- Job: give a small slider enough friction to stay where a finger leaves it, also while its carrier is lifted about. The slider moves a spacer flag between wafers.
- Yearly need: 75.
- Datum: centre of the slider's neck, with the slider fully in; z 0 is the top of its foot; x is the direction of travel, 6.5 mm outward.
- The spring works in the gap between the foot (z 0) and a fixed guide plate (z 0.6).
- The foot is 9 mm wide across the travel and runs from x −4.5 to 11.4.
- The neck, 7 mm along x by 5 mm with R1.5 corners, stands through the gap.
- The guide's underside extends from x −6 to 12.5. Two screw heads hang from it at x 3, leaving 22.3 mm between them across the travel.
- An actuator with 32 N must still move the slider.
- Vacuum, no grease, beside a heater of up to 550 °C.

With only 0.6 mm of height a coil won't fit, so this is a leaf with two shallow wings. Its flat middle lies on the slider's foot and the wing tips rub under the guide.

Heat decides the material. Cold-rolled spring stainless would relax near a 550 °C heater; alloy 625 stays springy. The leaf is laser-cut from 0.15 mm strip and its wings are bent further than they sit, so that the gap preloads them. Stiffness grows with the cube of thickness: 0.3 mm strip would rub eight times as hard for the same bend.

The program draws the leaf free, with its tips 1 mm high. Bent to only 0.6 mm it would fill the gap without pressing, and the slider would slip. Each wing gives about 2 N/mm, since the middle bends with it beside the hole, so the 0.4 mm squeeze presses each tip on the guide with 0.8 N. At a friction coefficient of 0.3 the two tips hold 0.5 N, five times the weight of the slider and its flag (about 10 g). Even at a coefficient of 1 the drag is only a few newtons, far below the actuator's 32 N. The strip beside the hole then bears about 300 MPa, under the 400 MPa or so at which annealed alloy 625 yields.

The neck measures 7.5 mm over its rounded corners, so a 7.8 mm hole passes it and makes the leaf travel with it. At 12 mm wide the leaf covers x −6 to 6 when in and reaches 12.5 when out, so it never leaves the guide. Its 20 mm length passes between the screw heads with just over 1 mm to spare at each end.

CAD program (OpenSCAD, mm):

```openscad
// Flag spring, drawn free; the guide presses its tips down to 0.6.
// Here x runs along the leaf, across the slider's travel, and y along the travel.

$fn = 96;

FLAG_SPRING_H = 1;  // free, 0.4 more than the gap
FLAG_SPRING_T = 0.15;
FLAG_SPRING_W = 12;
FLAG_SPRING_L = 20;
FLAG_SPRING_HOLE = 7.8;
FLAG_SPRING_BEND = 2;

eps = 0.01;
bend_steps = 4;

low = FLAG_SPRING_T / 2;
high = FLAG_SPRING_H - FLAG_SPRING_T / 2;
slope = atan2(high - low, FLAG_SPRING_L / 4);

function reverse(points) = [for (i = [len(points) - 1 : -1 : 0]) points[i]];
function mirror_x(points) = [for (p = points) [-p[0], p[1]]];

// Right half of the line that runs at a distance above the middle line, from the bend to the tip
function flag_spring_line(above) =
    let (
        radius = FLAG_SPRING_BEND + FLAG_SPRING_T / 2,
        centre = [FLAG_SPRING_L / 4 - radius * tan(slope / 2), low + radius]
    )
    concat(
        [for (i = [0 : bend_steps])
            let (a = slope * i / bend_steps)
            centre + (radius - above) * [sin(a), -cos(a)]],
        [[FLAG_SPRING_L / 2, high] + above * [-sin(slope), cos(slope)]]
    );

module bore(d, z0, z1) {
    translate([0, 0, z0 - eps])
        cylinder(d = d, h = z1 - z0 + 2 * eps);
}

// A strip of that width along y, bent up at both ends
module bent_strip(thickness, width) {
    bottom = flag_spring_line(-thickness / 2);
    top = flag_spring_line(thickness / 2);
    rotate([90, 0, 0])
        linear_extrude(width, center = true)
            polygon(concat(bottom, reverse(top), mirror_x(top), reverse(mirror_x(bottom))));
}

// Lies on the slider's foot and rubs under the guide, so that the flag stays where it is put
difference() {
    bent_strip(FLAG_SPRING_T, FLAG_SPRING_W);
    bore(FLAG_SPRING_HOLE, 0, FLAG_SPRING_H);
}
```
